Needed: a lid for the electronics of a toy quadcopter, which also holds down its board and motors. Datum: the seat on the frame, on the centre axis, in mm.

- The frame's body is a 34 circle with four arms, 6.3 wide, to motors at (±23, ±23).
- Motor cans are 6 across and stand 3.0 above the seat. Their 0.8 shafts turn. Propeller hubs start at 4.6, blades at 5.8, sweeping to 14.5 from the centre.
- Board top is at -1.1. Pins of 1.4 rise through it to -0.1, at ±(11.8, 5.8).
- Screws of 1.4 come from below on the diagonals, radius 24.5, through collars ending at -0.6. Their tips reach 2.2.
- Motor leads pass beside the collars. Two 0.7 leads enter from each side along x.
- A 5 wide notch in the frame at +y needs closing, but only above the knob of a switch, whose top is at -3.25.
- A light at the board's centre must show.
- Yearly need: 200,000.

One lid can clamp the motors and board together, so I give it a landing for each. Cups over the cans are 3.0 mm deep and touch the motors' tops. Their roofs are 1.1 mm thick, which leaves 0.5 mm under the propeller hubs. Holes of 3.4 mm keep the shafts free.

Two posts with 1.8 mm bores go over the pins and press on the board. Four screw bosses land on the collars, above the motor leads, so tightening cannot crush a wire. Cross-webs tie the bosses to the arms' walls.

The middle rises as a shallow dome, which stays inside the blades' sweep, with a 6 mm hole for the light. Notches 3.6 mm wide admit the side leads. A 4.8 mm tab closes the notch at the back and sets the cover's angle.

It is injection-moulded ABS with 1 mm walls. Everything draws along one axis, so the mould needs no slides. The two board posts are shaped for that. If they ended flat at 3.2, the dome's underside would lie up to 0.8 mm higher on the side toward the centre, a gap that no straight-drawn core can leave. So on that side the posts run on up into the dome, and end along its curve, halfway through its wall. A higher flat end will not do: at 4.0 it would meet the dome all round, but stand 0.3 mm out of the lid's top beside it, which is at 3.7.

The model, in CadQuery:

```python
"""Centre cover."""

import math
import cadquery as cq

WALL = 0.9
DRAFT = 1
LEAD_IN = 0.3
ROTOR_PITCH = 46
ROTOR_R = ROTOR_PITCH / math.sqrt(2)
WEB_Z, DECK_Z = 18.4, 21.2
TUB_R = 17
ARM_W, ARM_BLEND = 6.3, 9
SCREW_R = 24.5  # the cover's screws
COLLAR_H = 1.3
KNOB_NOTCH_W = 5
COVER_WALL, COVER_H, COVER_EDGE, CUP_D, CUP_H = 1.0, 3.7, 1.0, 8.4, 4.1
CAP_R, CAP_H, LIGHT_D = 13.5, 4.8, 6
SHAFT_HOLE_D = 3.4
BOSS_D, POST_D, POST_BORE = 3.0, 3.4, 1.8
LEAD_NOTCH_W, LEAD_NOTCH_H = 3.6, 2.0
TAB_H = 2.8
MOTOR_D = 6
MOTOR_Z = 24.2
BOARD_T = 0.8
BOARD_Z = WEB_Z + WALL
BOARD_HOLES = ((-11.8, -5.8), (11.8, 5.8))
CRAFT_SCREW = (1.4, 5, 2.7, 1.15)
PILOT = 0.8


def lean(height, angle=DRAFT):
    return height * math.tan(math.radians(angle))


def pilot(screw):
    return round(PILOT * screw[0], 1)


def cones(places, r0, r1, height):
    """The same upright cone at each of the places."""
    cone = cq.Solid.makeCone(r0, r1, height)
    return places.eachpoint(lambda loc: cone.moved(loc), True).combine()


def star(inset):
    """Outline of the body: the tub, blended into four arms."""
    tub, half, blend = TUB_R - inset, ARM_W / 2 - inset, ARM_BLEND + inset
    # centre of the blend between the tub and an arm that lies along x
    y = half + blend
    x = math.sqrt((tub + blend) ** 2 - y ** 2)
    touch = tub / (tub + blend)
    mid = tub / math.sqrt(2)

    def at(px, py, arm):
        a = math.radians(45 + 90 * arm)
        return (px * math.cos(a) - py * math.sin(a), px * math.sin(a) + py * math.cos(a))

    outline = cq.Workplane().moveTo(*at(ROTOR_R, -half, 0))
    for arm in range(4):
        outline = (
            outline.lineTo(*at(ROTOR_R, half, arm))
            .lineTo(*at(x, half, arm))
            .tangentArcPoint(at(x * touch, y * touch, arm), relative=False)
            .threePointArc(at(mid, mid, arm), at(x * touch, -y * touch, arm + 1))
            .tangentArcPoint(at(x, -half, arm + 1), relative=False)
            .lineTo(*at(ROTOR_R, -half, arm + 1))
        )
    return outline.close()


def rays(width, count, start, r0, r1):
    """Radial bars from r0 to r1."""
    return cq.Workplane().polarArray((r0 + r1) / 2, start, 360, count).rect(r1 - r0, width)


def cap(inset):
    """The cover's dome, or what lies that far under its face."""
    radius = (CAP_R ** 2 + CAP_H ** 2) / (2 * CAP_H)
    centre = COVER_H + CAP_H - radius
    base = COVER_H - COVER_WALL / 2 - inset
    r = radius - inset
    angle = math.acos((base - centre) / r)
    return (
        cq.Workplane("XZ")
        .moveTo(0, base)
        .lineTo(r * math.sin(angle), base)
        .threePointArc(
            (r * math.sin(angle / 2), centre + r * math.cos(angle / 2)),
            (0, centre + r),
        )
        .close()
        .revolve(360, (0, 0), (0, 1))
    )


def cap_ribs():
    return (
        rays(COVER_WALL, 4, 45, LIGHT_D / 2 + 0.5, CAP_R - 2)
        .extrude(COVER_H + CAP_H)
        .intersect(cap(COVER_WALL / 2))
        .cut(cap(COVER_WALL + 0.3))
    )


def board_posts():
    """They go over the frame's pins and hold the board down on its pillars."""
    foot, top = BOARD_Z + BOARD_T - DECK_Z, COVER_H - COVER_WALL / 2
    # toward the centre they run on up into the dome and end along its curve, so that no gap is shut in under it
    heads = cq.Workplane(origin=(0, 0, top)).pushPoints(BOARD_HOLES)
    feet = cq.Workplane(origin=(0, 0, foot)).pushPoints(BOARD_HOLES)
    return (
        cones(heads, POST_D / 2, POST_D / 2 + lean(2 * COVER_WALL), 2 * COVER_WALL)
        .intersect(cap(COVER_WALL / 2))
        .union(cones(feet, POST_D / 2 - lean(top - foot), POST_D / 2, top - foot))
        .cut(cones(feet, POST_BORE / 2, POST_BORE / 2 - lean(top - foot), top - foot))
    )


def lead_notches():
    half = LEAD_NOTCH_W / 2
    top = half - LEAD_NOTCH_H / math.tan(math.radians(87))
    return (
        cq.Workplane("YZ")
        .polyline([(-half, 0), (half, 0), (top, LEAD_NOTCH_H), (-top, LEAD_NOTCH_H)])
        .close()
        .extrude(TUB_R + 1, both=True)
        .edges("|X and >Z")
        .fillet(0.5)
    )


def tab_outline(plane, inset):
    """Piece of the tub's wall, as wide as the switch's notch."""
    half = (KNOB_NOTCH_W - 0.2) / 2 - inset
    outer, inner = TUB_R - inset, TUB_R - COVER_WALL + inset
    y_out, y_in = math.sqrt(outer ** 2 - half ** 2), math.sqrt(inner ** 2 - half ** 2)
    return (
        plane.moveTo(half, y_in)
        .lineTo(half, y_out)
        .threePointArc((0, outer), (-half, y_out))
        .lineTo(-half, y_in)
        .threePointArc((0, inner), (half, y_in))
        .close()
    )


def make_centre_cover():
    ceiling, foot, bore = COVER_H - COVER_WALL, BOARD_Z + COLLAR_H - DECK_Z, pilot(CRAFT_SCREW)
    motors = cq.Workplane().polarArray(ROTOR_R, 45, 360, 4)

    cover = star(0).extrude(COVER_H, taper=DRAFT).edges(">Z").fillet(COVER_EDGE)
    cover = cover.union(cap(0))
    # a cup over each motor
    cover = (
        cover.union(cones(motors, CUP_D / 2, CUP_D / 2 - lean(CUP_H), CUP_H))
        .edges()
        .filter(lambda e: e.geomType() == "CIRCLE" and abs(e.Center().z - CUP_H) < 0.01)
        .fillet(0.35)
    )
    cover = cover.cut(star(COVER_WALL).extrude(ceiling, taper=DRAFT)).cut(cap(COVER_WALL))
    shafts = (
        cq.Workplane()
        .polarArray(ROTOR_R, 45, 360, 4)
        .circle(SHAFT_HOLE_D / 2)
        .extrude(CUP_H)
    )
    cover = (
        cover.cut(cones(motors, MOTOR_D / 2 + 0.15, MOTOR_D / 2 + 0.05, MOTOR_Z - DECK_Z))
        .cut(cones(motors, MOTOR_D / 2 + 0.1 + LEAD_IN, MOTOR_D / 2 + 0.1, LEAD_IN))
        .cut(shafts)
        .cut(cq.Workplane().circle(LIGHT_D / 2).extrude(COVER_H + CAP_H))
        .cut(lead_notches())
        .union(cap_ribs())
        .union(board_posts())
    )
    # screw bosses, tied to the arms' walls; they land on the frame's collars, above the motor leads
    ties = (
        cq.Workplane(origin=(0, 0, ceiling))
        .polarArray(SCREW_R, 45, 360, 4)
        .rect(COVER_WALL, ARM_W - COVER_WALL)
        .extrude(-ceiling, taper=DRAFT)
    )
    screws = cq.Workplane(origin=(0, 0, foot)).polarArray(SCREW_R, 45, 360, 4)
    cover = (
        cover.union(ties)
        .union(cones(screws, BOSS_D / 2 - lean(ceiling - foot), BOSS_D / 2, ceiling - foot))
        .cut(cones(screws, bore / 2 + 0.02, bore / 2 - 0.03, ceiling - foot))
    )
    # a tab closes the notch over the switch and clocks the cover
    root = tab_outline(cq.Workplane(), 0)
    tab = tab_outline(root.workplane(offset=-TAB_H), lean(TAB_H)).loft(ruled=True)
    return cover.union(tab)


result = make_centre_cover()
```
